In an outer-rotor motor for a quadcopter, fourteen magnets sit inside a ring that holds them and closes their magnetic circuit. Design that ring.

Datum: motor axis; z = 0 is the arm that the motor stands on, mm.

- The magnets span z 6 to 19.5, and their outer faces lie at radius 15.47. They weigh 0.7 g each and are bonded in.
- An aluminium cap above has a spigot 31.03 across, from z = 19.5 to 22, which centres and carries the ring. The cap's rim will be turned to match the ring's outside.
- Half of each magnet's flux returns through the wall: an estimated 2.4 µWb for each mm of height.
- The motor's wires leave below the ring, with their tops at z = 2.1.
- Speed 22,000 rpm. Keep its inertia low.
- 48,000 a year.

Flux sets the wall. At 1.5 mm the steel carries 2.4 / 1.5 = 1.6 T, below saturation. A 1 mm wall would ask for 2.4 T, which mild steel cannot carry, and a thicker one only adds inertia.

The ring is turned from mild steel tube, 31.0 mm inside and 34 mm outside. It is thus 0.03 mm tight on the cap's spigot. Even if the spigot gave nothing, that would stretch the steel by 0.03 / 31, or 203 MPa, under its yield of 235. Spin adds about 16 MPa from the ring's own mass and the magnets'.

It runs from z = 5.5 to 22. That covers the magnets with 0.5 mm to spare below, reaches the cap's rim above, and passes 3.4 mm over the wires. The upper edges have a 0.2 mm chamfer, which leads the spigot in.

The model, in CadQuery:

```python
"""Magnet ring."""

import cadquery as cq

EDGE_BREAK = 0.2
BELL_D, RING_BORE, RING_Z = 34, 31, (5.5, 22)  # the ring's wall carries the magnets' flux without saturating

ring = (
    cq.Workplane("XY")
    .workplane(offset=RING_Z[0])
    .circle(BELL_D / 2)
    .circle(RING_BORE / 2)
    .extrude(RING_Z[1] - RING_Z[0])
    .faces(">Z")
    .edges()
    .chamfer(EDGE_BREAK)
)

result = ring
```
